This piston turns a robot's tool by pushing a toothed rod. Heights are from the cylinder's floor, with the piston at its lower end.

- Cylinder: 44 mm bore, hard-anodised, 55 mm from floor to end plug. Stroke 25.9 mm.
- Rod: end face at 2 mm, with a spigot 12 mm across and 3.5 mm high, and an M6 thread.
- Rubber rings, 30 × 22 × 4 mm, one on each face of the piston, end the stroke.
- A ring magnet, 40 × 30 × 4 mm, sits at 5 to 9 mm, for a switch outside.
- A guide ring, 44 × 41 × 5.6 mm, keeps metal off the bore.
- Both sides are pressurised in turn, to 0.7 MPa: up to 1,064 N.
- No air may leak past the rod's screw.
- 500 a year.

Everything here is round and on one axis, so I turn the piston from 6061 bar and leave it bare. With its rubber rings it may be 55 − 25.9 = 29.1 mm long; it is 29 mm.

The head is 43.5 mm across, 0.25 mm clear of the bore all round. One groove takes the guide ring. A second, 39.8 mm at its root, squeezes a 2.5 mm O-ring by about a sixth.

Below the head, a 30 mm boss centres the magnet. At each end a 22 mm spigot, 2 mm high, centres a rubber ring and leaves half of the ring's thickness free to give.

The rod's spigot enters a 12 mm recess, 5.5 mm deep. The 2 mm left above it holds an O-ring round the M6 screw, which shuts the leak path. From above, an 11 mm counterbore, 9 mm deep, sinks the screw's head below the top. That leaves 10.5 mm of metal under the head to carry 1,064 N.

The part in FreeCAD (millimetres):

```python
"""Wrist piston, at its lower end; the cylinder's floor lies at z = 280."""

import FreeCAD as App
import Part
from FreeCAD import Vector

LEAD = 0.5
BORE = 44
BORE_FLOOR = 280
BUMPER_RING = (22, 30, 4)  # one on each face of the piston ends its stroke
PISTON_Z, PISTON_SEAL_Z, PISTON_GAP = (BORE_FLOOR + BUMPER_RING[2], 289, 305), 300.5, 0.25  # boss, head and top; the head stands clear of the bore
PISTON_SPIGOT, PISTON_SCREW_Z, GUIDE_BAND = 2, 298, (41, 291, 5.6)  # the band's bore, lower edge and width
ROD_SPIGOT, SPIGOT_SEAL = (12, 3.5), 2  # diameter and height; the gap in which a 2.5 ring shuts the screw's hole
ROD_TOP = PISTON_Z[0] - PISTON_SPIGOT
SCREW_HOLE, SCREW_HEAD = 6.6, 11  # clearance diameters of an M6 screw


def turned(profile):
    """A solid of revolution about z from (diameter, z) corners."""
    points = [Vector(d / 2, 0, z) for d, z in profile]
    face = Part.Face(Part.makePolygon(points + points[:1]))
    return face.revolve(Vector(0, 0, 0), Vector(0, 0, 1), 360)


def drilled(d, z, depth):
    return Part.makeCylinder(d / 2, depth, Vector(0, 0, z))


def seal_groove(d, z, cord, bore=None):
    """The groove of an O-ring on a shaft or piston, which squeezes it by about a sixth."""
    root, half = round((bore or d) - 2 * 0.84 * cord, 1), {1.5: 2, 2: 2.65, 2.5: 3.15}[cord] / 2
    return [(d, z - half), (root, z - half), (root, z + half), (d, z + half)]


d, (boss, head, top), (spigot, wide, _), (root, low, band) = BORE - 2 * PISTON_GAP, PISTON_Z, BUMPER_RING, GUIDE_BAND
part = turned([(0, ROD_TOP), (spigot, ROD_TOP), (spigot, boss), (wide, boss), (wide, head), (d - 2 * LEAD, head), (d, head + LEAD), (d, low - 0.1), (root, low - 0.1), (root, low + band + 0.1), (d, low + band + 0.1),
               *seal_groove(d, PISTON_SEAL_Z, 2.5, BORE), (d, top - LEAD), (d - 2 * LEAD, top), (spigot, top), (spigot, top + PISTON_SPIGOT), (0, top + PISTON_SPIGOT)])
part = part.cut(drilled(ROD_SPIGOT[0], ROD_TOP, ROD_SPIGOT[1] + SPIGOT_SEAL))
part = part.cut(drilled(SCREW_HOLE, ROD_TOP, top + PISTON_SPIGOT - ROD_TOP))
part = part.cut(drilled(SCREW_HEAD, PISTON_SCREW_Z, top + PISTON_SPIGOT - PISTON_SCREW_Z))

result = part.removeSplitter()
Part.show(result)
```
